Screwed joints that pass through plastic go slack as the plastic creeps. In our meter socket that would mean a hot 200 A joint, so each M6 screw through the insulating block gets a metal spacer, moulded in.

The block's wall is 3 mm thick at the screw. On one side the spacer's end lies flush with the wall and bears on a flat metal part. On the other, a conical washer, 14 mm across and 6.4 in the bore, presses on it under the screw's head. The washer must never touch plastic. Reckon with 5 kN of clamp. The spacer also has to hold the block itself down when the joint is tight.

Each socket uses eight: 480,000 a year.

At 480,000 a year, a small round part with a hole and a collar is work for a cold header. Soft C10C steel upsets well, and zinc protects it.

The sleeve is 4 mm long for a 3 mm wall, so it stands 1 mm proud and the washer meets steel only. That last millimetre is a flange, 18 across. It carries the washer's whole 14 mm rim with 2 mm to spare all round, and its underside rests on the plastic, which holds the block down.

The barrel is 14 across, as wide as the washer. With a 6.4 bore it has 122 mm² of steel, so 5 kN of clamp gives 41 MPa, far below what would make it settle.

The model, in build123d:

```python
"""Spacer sleeve."""

from build123d import *

WASHER_D = 14
BOLT_HOLE = 6.4
WALL = 3
SLEEVE_D, SLEEVE_FLANGE, SLEEVE_L = WASHER_D, 18, WALL + 1            # moulded-in sleeves carry the washers' rims, so no plastic lies in a screwed joint
UP = (Align.CENTER, Align.CENTER, Align.MIN)

with BuildPart() as sleeve:
    Cylinder(SLEEVE_D / 2, SLEEVE_L, align=UP)
    with Locations((0, 0, WALL)):
        Cylinder(SLEEVE_FLANGE / 2, SLEEVE_L - WALL, align=UP)
    Hole(BOLT_HOLE / 2)

result = sleeve.part
```
